Close the top of the electrical cabinet at the front of a laser cutter's bed, so that dust and slag from the table stay off the switchgear. A fan holds the cabinet slightly over shop pressure; small gaps that blow outward are fine.

Datum: machine centreline, floor, and y = 0 at the nose.
- Behind: a cross member, face at y = 400, z from 490 to 640.
- Sides: bed beams with inner faces at x = ±840. Their front ends lie at y = 202.
- Ahead of the beams the cabinet widens to the nose's side plates, inner faces at x = ±990. These go on last, from the front.
- Above: the nose's ledge, underside at z = 626, rear edge at y = 170.
- Cables reach up to z = 610.

The bed is furnace-treated at 600 °C with this piece in it, then painted. 300 a year.

The piece only has to cover, so it is one flat plate of 3 mm S235, laser-cut without a fold. Bare mild steel can go through the furnace; plated sheet could not. It is welded to the cross member and painted with the bed.

The outline follows the room, with play for a welded bed. Between the beams it is 1676 wide, which leaves 2 mm at each beam for the draught to blow through. Welding can leave the beams 3 mm closer than drawn, and a plate of the full 1680 would not go in. It widens at y = 200, 2 mm ahead of the beams' front ends, so that they don't hold its rear edge off the cross member.

With that play it can be welded 2 mm off centre, so 1 mm at each side plate would be too little. Ahead of the beams it is 1974 wide. That leaves 3 mm at each side plate, and still 1 mm when the plate lies against a beam, so that the nose slides on from the front.

Its front edge stops at y = 150, so the ledge laps it by 20 mm. The top face lies at z = 622, 4 mm under the ledge. The front edge stands free, 250 mm from the weld, where a tilt of 0.23° would take up 1 mm and the nose would catch on it; 4 mm allows 0.9°. Dust would have to travel 20 mm through that slit against the fan's outward draught. The underside at 619 stays 9 mm clear of the cables.

CAD program (CadQuery, mm):

```python
"""Cabinet roof. The nose's ledge laps it."""

import cadquery as cq

SHEET, PLATE = 2, 3  # covers; ducts and panels


def row(count, pitch, centre=0):
    """Evenly spaced places about a centre."""
    return [centre + (k - (count - 1) / 2) * pitch for k in range(count)]


def about(centre, size):
    """A span about a centre."""
    return centre - size / 2, centre + size / 2


BED_Y = (222, 4400)
BEAM_X = 915
UPPER_BEAM = (150, 200, 10)
UPPER_CROSS = (100, 150, 8)
BEAM_IN, BEAM_OUT = about(BEAM_X, UPPER_BEAM[0])
BAY, BAY_MID = 1130, 2145
CROSS_Y = row(4, BAY, BAY_MID)
CAP_T = 20
LEDGE_Z = 628
LEDGE_END = 170
CABINET_BACK = CROSS_Y[0] - UPPER_CROSS[0] / 2
ROOF_FRONT = LEDGE_END - 20
BEAM_PLAY, CHEEK_PLAY, LEDGE_PLAY = 2, 3, 4  # for a welded bed: at the side beams, at the nose's cheeks, under its ledge
ROOF_Z = LEDGE_Z - SHEET - LEDGE_PLAY


def cabinet_plan(front, caps):
    """From front to the first cross member between the side beams, and out to the nose's cheeks ahead of the beams' caps."""
    side, inner, step = BEAM_OUT - CHEEK_PLAY, BEAM_IN - BEAM_PLAY, caps - BEAM_PLAY
    half = [(side, front), (side, step), (inner, step), (inner, CABINET_BACK)]
    return half + [(-x, y) for x, y in half[::-1]]


roof = (
    cq.Workplane("XY", origin=(0, 0, ROOF_Z - PLATE))
    .polyline(cabinet_plan(ROOF_FRONT, BED_Y[0] - CAP_T))
    .close()
    .extrude(PLATE)
)

result = roof
```
